When a toy gripper's crossbar moves forward, a link on each side holds the finger's heel back, and so the finger swings open. Design that link as two halves that close over its neighbours, if possible from one mould: four halves a kit, 240,000 a year.

It joins a lug on the hub to the finger's heel. Both are flat blades 6 mm thick with 3.85 mm holes, and the holes are 32.9 mm apart. Both ends must turn freely. When the gripper shuts, the crossbar comes close beside the link's middle, so keep that part slim.

The link is pulled with up to 33 N if a child forces the gripper open against something. It is pressed together by hand, without screws or loose pins.

Each half is a 2 mm strap with a pin at one end and a hole at the other. The same piece, turned end for end, closes it, so one ABS mould makes the whole link.

The straps stand 3.2 mm from the middle, which leaves 0.2 mm beside each blade. A 3.7 mm pin passes the blade's 3.85 mm hole and turns there. Its thinner splined end is pressed into the opposite strap, and the two pins hold the halves together.

The ends are 6.8 mm across, to leave material round the pressed hole. Between them the strap narrows to 4.6 mm, which clears the crossbar. The strap's weakest section is beside the hole, 2 x 3.6 = 7.2 mm². With half the pull in each strap that is 16.5 / 7.2 = 2.3 MPa. The pin is stressed more, because it bends between the straps. Half the pull acts 4.2 mm from the middle at the strap and 1.5 mm from it in the blade, so the moment is 16.5 x 2.7 = 44.6 N mm. The pin tapers to about 3.6 mm there, with a section modulus of 4.6 mm³, which gives 9.7 MPa. ABS yields at about 40 MPa, so both hold. A short rib on each half meets its twin in the middle, so a squeeze can't bend the straps together.

CAD program (CadQuery, mm):

```python
"""Claw link. Half a link; the same piece, turned end for end, closes it."""

from math import cos, dist, radians, sin, tan
import cadquery as cq

DRAFT = 1
BOSS_DRAFT = 0.5
BITE = 0.2
LEAD_IN = 0.3
PIN_D = 3.6  # nominal: the pin is 0.1 thicker, its end 0.2 thinner over the splines, and the hole for that end 0.4 thinner
HUB_PIN = (21, 72.5)
HEEL_PIN = (43.5, 96.5)
STRAP_IN = 3.2
STRAP_OUT = 5.2


def turned(profile, x):
    """A profile of (radius, height), revolved about the upright axis at x."""
    return cq.Workplane("XZ", origin=(x, 0, 0)).polyline(profile).close().revolve()


def post(x, d, z0, z1, draft=BOSS_DRAFT, tip=0.0):
    """A round post: d across at z0, with a chamfer at its tip."""
    way, r = (1 if z1 > z0 else -1), d / 2 - abs(z1 - z0) * tan(radians(draft))
    end = [(r, z1 - way * tip), (r - tip, z1)] if tip else [(r, z1)]
    return turned([(0, z0), (d / 2, z0), *end, (0, z1)], x)


def peg(x, d, z0, z1):
    """A peg with a lead-in and six sharp splines, which crush in a round hole of d and spare its wall."""
    r, bevel = (d + BITE) / 2, 0.4
    star = [
        (r * (0.75 if k % 2 else 1) * cos(radians(30 * k)), r * (0.75 if k % 2 else 1) * sin(radians(30 * k)))
        for k in range(12)
    ]
    # all flanks lie equally far from the axis, so the star shrinks evenly to its end
    flank = r * star[1][1] / dist(star[0], star[1])
    shrink = 1 - LEAD_IN / flank
    way = 1 if z1 > z0 else -1
    return (
        cq.Workplane("XY", origin=(x, 0, z0))
        .polyline(star).close()
        .workplane(offset=z1 - way * bevel - z0)
        .polyline(star).close()
        .workplane(offset=way * bevel)
        .polyline([(px * shrink, py * shrink) for px, py in star]).close()
        .loft(ruled=True)
    )


half = dist(HUB_PIN, HEEL_PIN) / 2

# its waist clears the crossbar when the claw is shut
bevel = 0.6 * 0.7
rise = STRAP_OUT - 0.02 - STRAP_IN - bevel
lean = rise * tan(radians(DRAFT))
link = (
    cq.Workplane("XY", origin=(0, 0, STRAP_IN))
    .rect(2 * half, 4.6)
    .workplane(offset=rise)
    .rect(2 * half - 2 * lean, 4.6 - 2 * lean)
    .workplane(offset=bevel)
    .rect(2 * half - 2 * (lean + bevel), 4.6 - 2 * (lean + bevel))
    .loft(ruled=True)
)
for x in (half, -half):
    link = link.union(post(x, 6.8, STRAP_IN, STRAP_OUT, DRAFT, 0.4))

# the rib
depth = STRAP_IN + 0.5
lean = depth * tan(radians(DRAFT))
root = cq.Sketch().rect(2 * half - 17, 1.4).vertices().fillet(0.5)
crest = cq.Sketch().rect(2 * half - 17 - 2 * lean, 1.4 - 2 * lean).vertices().fillet(0.5 - lean)
rib = (
    cq.Workplane("XY", origin=(0, 0, depth))
    .placeSketch(root, crest.moved(cq.Location(cq.Vector(0, 0, -depth))))
    .loft(ruled=True)
)
link = link.union(rib)

# the pin passes a blade and is pressed into the opposite strap
link = link.union(post(half, PIN_D + 0.1, STRAP_IN + 0.5, -STRAP_IN))
link = link.union(peg(half, PIN_D - 0.4, -STRAP_IN, -STRAP_OUT))

# a seat from its mouth, with a lead-in, and without draft
seat = (PIN_D - 0.4) / 2
link = link.cut(
    turned(
        [
            (0, STRAP_IN - 0.1),
            (seat + LEAD_IN + 0.1, STRAP_IN - 0.1),
            (seat, STRAP_IN + LEAD_IN),
            (seat, STRAP_OUT),
            (0, STRAP_OUT),
        ],
        -half,
    )
)

result = link
```
